This part closes a servo motor's housing, carries the rear bearing and is the base for the encoder. Datum: the housing's rear face, z = 0, z rearward on the shaft axis.

- Housing: 75 bore, outline 78.7 across, four M4 screws at (22, 35) and quarter turns.
- Bearing's steel liner: 37.08 outside, from z −10.5 to a stop at z 1.9.
- Turning hub, 12 across, passes through the middle.
- Solder terminals reach z −4, between 56 and 61 across.
- Encoder plane at z 6, on a 23.5 radius: M2 screws at 60°, 180° and 300°, 2.5 mm dowels at 120° and 240°. A lens cradle 10.6 × 7.2 dips 1.7 below it at x 15.7.
- Encoder cap: M3 screws at (−22, 35) and quarter turns.

Loads are 181 N radial at z −5 and 180 N rearward from preload springs, at up to 105 °C. The joint must keep out water jets. 100,000 a year.

Bearing, encoder and housing all have to share one axis here. I die-cast the plate in A380, then turn its spigot, joint face and liner seat in one chucking, so they run true to each other.

The plate is 6 thick at the rim. Inside the spigot it is hollowed to a 4 mm web, which leaves the terminals 6 mm of air, or 3 mm at a rib, and six ribs tie the bearing boss to the rim. The liner is pressed into a 37 mm seat with 4.9 mm of grip between the chamfers. Aluminium opens by about 0.03 mm more than steel at 105 °C, so the 0.08 press still holds.

The spigot is 74.93 across and 3.2 long. Its O-ring groove is 73.5 across, which leaves 0.75 mm for a 1 mm cord.

Notches with floors at z 2.2 sink the M4 heads almost level with the encoder plane. A 13 mm passage clears the hub by 0.5 all round, and a shallow pocket takes the lens cradle. The dowels go into 2.49 holes.

The part in build123d (millimetres):

```python
"""Rear plate."""

from math import cos, radians, sin, tan
from build123d import *

FLANGE = 80
LEAD_IN = 0.5
EDGE_BREAK = 0.25
HOUSING_L, BODY_DRAFT = 74.5, 0.5
FLAT_W, LOBE_R, CHANNEL_R = 53, 3, 6.5
LOBE_SCREW = (22, 35)
BORE_D = 75
RIBS = 6
RIB_W = 2.5
PLATE_T, PLATE_DRAFT, NOTCH, NOTCH_R, NOTCH_FLOOR = 6, 2, (16, 31), 4, 2.2
SPIGOT_L, SPIGOT_PLAY, SPIGOT_BORE, PLATE_WEB = 3.2, 0.07, 68, 4
O_GROOVE_D = 73.5
O_GROOVE_W = 1.4
O_GROOVE_AT = 0.5
REAR_BEARING, REAR_BEARING_Z, REAR_BOSS_D, REAR_BOSS_L, PASSAGE_D = (15, 32, 9), 65, 41, 4, 13  # 6002
STEEL_LINER_D = 37
WAVE_GAP = 2.4
HOLDER_SCREW_R = 23.5
HOLDER_SCREWS, DOWEL_ANGLES = (60, 180, 300), (120, 240)
DOWEL_SEAT = (2.49, 3)
DOWEL_DRILL = 2.3
CRADLE, CRADLE_X, CRADLE_Z, CRADLE_PLAY = (10.6, 7.2), 15.7, (-1.7, 1.8), 0.3
PLATE_INSET = HOUSING_L * tan(radians(BODY_DRAFT))
REAR_BEARING_END = REAR_BEARING_Z + REAR_BEARING[2]


def turned(point, angle):
    c, s = cos(radians(angle)), sin(radians(angle))
    return point[0] * c - point[1] * s, point[0] * s + point[1] * c


QUARTERS = (0, 90, 180, 270)
PLATE_SCREWS = [turned(LOBE_SCREW, a) for a in QUARTERS]
CAP_SCREWS = [turned((-LOBE_SCREW[0], LOBE_SCREW[1]), a) for a in QUARTERS]
BOARD_SCREWS = [turned((HOLDER_SCREW_R, 0), a) for a in HOLDER_SCREWS]
DOWELS = [turned((HOLDER_SCREW_R, 0), a) for a in DOWEL_ANGLES]


def drafted(sketch, z0, z1, angle):
    """The sketch at height z0, extruded to z1 and narrowing by the draft angle."""
    base, prisms = Plane((0, 0, z0), z_dir=(0, 0, z1 - z0)), []
    for face in sketch.faces():
        with BuildPart() as prism:
            extrude(face.moved(Location(base.origin)), abs(z1 - z0), dir=base.z_dir)
            draft(prism.faces().filter_by(Plane.XY, reverse=True), base, angle)
        prisms.append(prism.solid())
    return prisms


def revolved(points):
    """A profile of (diameter, z) points, revolved about Z."""
    with BuildPart() as body:
        with BuildSketch(Plane.XZ):
            Polygon(*[(d / 2, z) for d, z in points], align=None)
        revolve(axis=Axis.Z)
    return body.part


def circles(places, d):
    with BuildSketch() as sketch:
        with Locations(*places):
            Circle(d / 2)
    return sketch.sketch


def rounded(width, height, radius, at=(0, 0)):
    with BuildSketch() as sketch:
        with Locations(at):
            RectangleRounded(width, height, radius)
    return sketch.sketch


def sharp_corners(sketch):
    """The vertices at which an outline is not tangent."""
    def ways(vertex):
        return [edge % t for edge in sketch.edges() for t in (0, 1) if (edge @ t - Vector(vertex)).length < 1e-4]
    return [v for v in sketch.vertices() if abs(ways(v)[0].dot(ways(v)[1])) < 0.99]


def body_outline(inset=0.0):
    with BuildSketch() as sketch:
        Rectangle(FLANGE - 2 * inset, FLAT_W - 2 * inset)
        Rectangle(FLAT_W - 2 * inset, FLANGE - 2 * inset)
        fillet(sketch.vertices().sort_by_distance((0, 0, 0))[:4], CHANNEL_R + inset)
        fillet(sharp_corners(sketch), max(LOBE_R - inset, 1))
    return sketch.sketch


def lobe_corners(corner, radius, side, angles=QUARTERS):
    """All that lies beyond a corner point, at the right (1) or left (-1) lobe of each flat."""
    reach = 18
    with BuildSketch() as sketch:
        with Locations(*[turned((side * (corner[0] + reach / 2), corner[1] + reach / 2), a) for a in angles]):
            RectangleRounded(reach, reach, radius)
    return sketch.sketch


def spokes(inner_d, outer_d, start):
    with BuildSketch() as sketch:
        with PolarLocations((inner_d + outer_d) / 4, RIBS, start):
            Rectangle((outer_d - inner_d) / 2, RIB_W)
    return sketch.sketch


RECESS_FLOOR = PLATE_T - PLATE_WEB
SEAT_FLOOR = REAR_BEARING_END + WAVE_GAP - HOUSING_L
REAR_SEAT = [(STEEL_LINER_D + 2 * EDGE_BREAK, -REAR_BOSS_L), (STEEL_LINER_D, LEAD_IN - REAR_BOSS_L), (STEEL_LINER_D, SEAT_FLOOR), (PASSAGE_D, SEAT_FLOOR)]
SPIGOT = [(BORE_D - SPIGOT_PLAY - 2 * LEAD_IN, -SPIGOT_L), (BORE_D - SPIGOT_PLAY, LEAD_IN - SPIGOT_L), (BORE_D - SPIGOT_PLAY, 0)]


def plate_body(stock=0.0):
    """The rear plate before it is bored and drilled; stock stands on the faces that are turned."""
    slope = 2 * tan(radians(4))
    boss_root = REAR_BOSS_D + slope * (REAR_BOSS_L + RECESS_FLOOR)
    spigot = [(BORE_D + 2 * stock, -SPIGOT_L), (BORE_D + 2 * stock + slope * SPIGOT_L, 0)] if stock else SPIGOT
    with BuildPart() as plate:
        add(drafted(body_outline(PLATE_INSET - stock * tan(radians(PLATE_DRAFT))), -stock, PLATE_T + stock, PLATE_DRAFT))
        add(drafted(lobe_corners((NOTCH[0] - 0.3, NOTCH[1] - 0.3), NOTCH_R, 1), PLATE_T + 1, NOTCH_FLOOR, 4), mode=Mode.SUBTRACT)
        add(revolved([(0, -SPIGOT_L), *spigot, (0, 0)]))
        add(drafted(circles([(0, 0)], SPIGOT_BORE), -SPIGOT_L, RECESS_FLOOR, 4), mode=Mode.SUBTRACT)
        add(drafted(circles([(0, 0)], boss_root), RECESS_FLOOR, -REAR_BOSS_L, 4))
        fillet(plate.edges().filter_by(GeomType.CIRCLE).filter_by_position(Axis.Z, RECESS_FLOOR - 0.01, RECESS_FLOOR + 0.01), 1.5)
        add(drafted(spokes(REAR_BOSS_D - 2, SPIGOT_BORE + 2, 30), RECESS_FLOOR, -1, 5))
        pocket = [size + 2 * (CRADLE_PLAY + (stock - CRADLE_Z[0]) * tan(radians(7))) for size in CRADLE]  # for the emitter's cradle
        add(drafted(rounded(*pocket, 1.2, (CRADLE_X, 0)), PLATE_T + stock, PLATE_T + CRADLE_Z[0] - CRADLE_PLAY, 7), mode=Mode.SUBTRACT)
    return plate.part


with BuildPart() as plate:
    add(plate_body())
    chamfer(plate.faces().sort_by(Axis.Z)[-1].outer_wire().edges(), EDGE_BREAK)
    add(revolved([(0, -REAR_BOSS_L), *REAR_SEAT, (PASSAGE_D, PLATE_T), (0, PLATE_T)]), mode=Mode.SUBTRACT)
    with BuildSketch(Plane.XY.offset(-O_GROOVE_AT)):
        Circle(BORE_D / 2)
        Circle(O_GROOVE_D / 2, mode=Mode.SUBTRACT)
    extrude(amount=-O_GROOVE_W, mode=Mode.SUBTRACT)
    for places, d in ((PLATE_SCREWS, 4.5), (CAP_SCREWS, 3), (BOARD_SCREWS, 2), (DOWELS, DOWEL_DRILL)):
        with Locations(*places):
            Hole(d / 2)
    with Locations(*[(x, y, PLATE_T) for x, y in DOWELS]):
        Hole(DOWEL_SEAT[0] / 2, DOWEL_SEAT[1])

result = plate.part
```
